The filter basket of a pool robot is closed by a removable frame that carries a sheet of fine mesh on its underside. It drops into a recess in the basket's rim, about 219 mm wide, 160 mm long and 3 mm deep, with a 3 mm ledge round it and corners of 37 mm radius in front and 9 mm behind.

From the recess's middle line, two clips stand 40 mm to each side at the front edge. They are 16 mm wide and reach 0.8 mm inward, 3.1 mm above the ledge. Behind, at the same spacing, two slots 13.6 mm wide and 1.9 mm high open at ledge level. The robot's lid presses on a line about 5 mm in from the edge. Tipped over, 1 kg of wet debris lies on the mesh; a filter blocked solid would add 3.5 kPa from below. 20,000 a year, in pool water.

Owners take this off to empty the basket, so it hooks in behind and snaps in front. It is a PP moulding, 218.6 × 158.7 mm, whose border, 3 mm thick, fills the recess flush, and it needs only a two-plate mould.

Two tongues, 12 mm wide and 1.2 mm thick, enter the rear slots. The top edges are chamfered by 0.8 mm, except under the clips, where a square edge gives their short barbs a full hold.

The border is 8 mm wide, enough for the mesh's weld and for the lid's pressure. Three ribs, 3.5 mm wide and 9 mm deep, and one cross bar hold the mesh flat. With 1 kg of debris spread over the mesh, a rib sees about 1 MPa at its chamfered top.

The blocked filter sets the ribs' depth. At 3.5 kPa a rib only as deep as the border, spanning 143 mm, would see about 105 MPa, and PP yields at about 30. A filter can block on any run, so the three ribs stand 6 mm over the border, 9 mm deep in all, which brings them down to about 10 MPa. Their ends rise at 45° from 7 mm inside the frame's edge, to clear the lid as it swings. The shut lid leaves over 15 mm free above the border, and with 0.6° of draft on the ribs a two-plate mould still does.

The part in FreeCAD (millimetres):

```python
"""Basket top. X = 0 is the recess's middle line, the front is -Y and Z is up, square to the ledge.
The ledge lies at Z = -8, and the frame's rear edge at Y = 22.4."""

import FreeCAD as App
import Part
from FreeCAD import Vector
from math import cos, radians, sin

RIM = -5
REBATE = -8
TOP_OUTLINE = (109.3, -136.3, 22.4, 37, 9)
TOP_RIBS, TOP_BAR_Y = (-51, 0, 51), -53
TOP_RIB = (3.5, 9, 7)  # width at the top, depth, and how far inside the frame's edge its ends leave the border
CLIP_X = 40
CLIP_BARB_WIDTH = 16
TOP_TONGUE = (12, 2, 1.2)  # width, length, thickness: two of them hook into the slots in the rim's rear


def grown(outline, by):
    half, front, rear, front_r, rear_r = outline
    return half + by, front - by, rear + by, front_r + by, rear_r + by


def plan(outline, z=0.0):
    """An outline as a face at height z."""
    half, front, rear, front_r, rear_r = outline
    corners = [(1, front, 1, front_r, -90), (1, rear, -1, rear_r, 0), (-1, rear, -1, rear_r, 90), (-1, front, 1, front_r, 180)]
    arcs = [[Vector(s * (half - r) + r * cos(radians(a + t)), y + way * r + r * sin(radians(a + t)), z) for t in (0, 45, 90)]
            for s, y, way, r, a in corners]
    edges = []
    for arc, following in zip(arcs, arcs[1:] + arcs[:1]):
        edges.append(Part.Arc(*arc).toShape())
        edges.append(Part.makeLine(arc[2], following[0]))
    return Part.Face(Part.Wire(edges))


def block(x, y, z):
    """Box between pairs of coordinates."""
    return Part.makeBox(*(abs(b - a) for a, b in (x, y, z)), Vector(min(x), min(y), min(z)))


def chamfer_top(shape, z, size):
    """Chamfer all edges of the top face, which lies at height z."""
    return shape.makeChamfer(size, [e for e in shape.Edges if abs(e.CenterOfMass.z - z) < 0.01])


half, front, rear = TOP_OUTLINE[:3]
up = Vector(0, 0, RIM - REBATE)
bar = block((-half + 4, half - 4), (TOP_BAR_Y - 2.5, TOP_BAR_Y + 2.5), (REBATE, RIM))
openings = plan(grown(TOP_OUTLINE, -8), REBATE).extrude(up).cut(bar)
frame = plan(TOP_OUTLINE, REBATE).extrude(up).cut(openings)
top = chamfer_top(frame, RIM, 0.8)

# drafted ribs, deep enough for a blocked filter; their ends rise at 45 degrees, clear of the lid
wide, deep, inside = TOP_RIB
parts = []
for x in TOP_RIBS:
    sections = []
    for flare, z in ((0.1, REBATE), (0, REBATE + deep)):
        w = wide / 2 + flare
        y1, y2 = front + inside + z - RIM, rear - inside - z + RIM
        sections.append(Part.makePolygon([Vector(x + w, y1, z), Vector(x + w, y2, z), Vector(x - w, y2, z),
                                          Vector(x - w, y1, z), Vector(x + w, y1, z)]))
    rib = Part.makeLoft(sections, True, True)
    parts.append(chamfer_top(rib, REBATE + deep, 0.8))

width, length, thick = TOP_TONGUE
for x in (-CLIP_X, CLIP_X):  # a square edge under each clip, and the tongues at the rear
    parts.append(block((x - CLIP_BARB_WIDTH / 2, x + CLIP_BARB_WIDTH / 2), (front, front + 2), (REBATE, RIM)))
    parts.append(block((x - width / 2, x + width / 2), (rear - 1, rear + length), (REBATE, REBATE + thick)))

result = top.multiFuse(parts).removeSplitter()
Part.show(result)
```
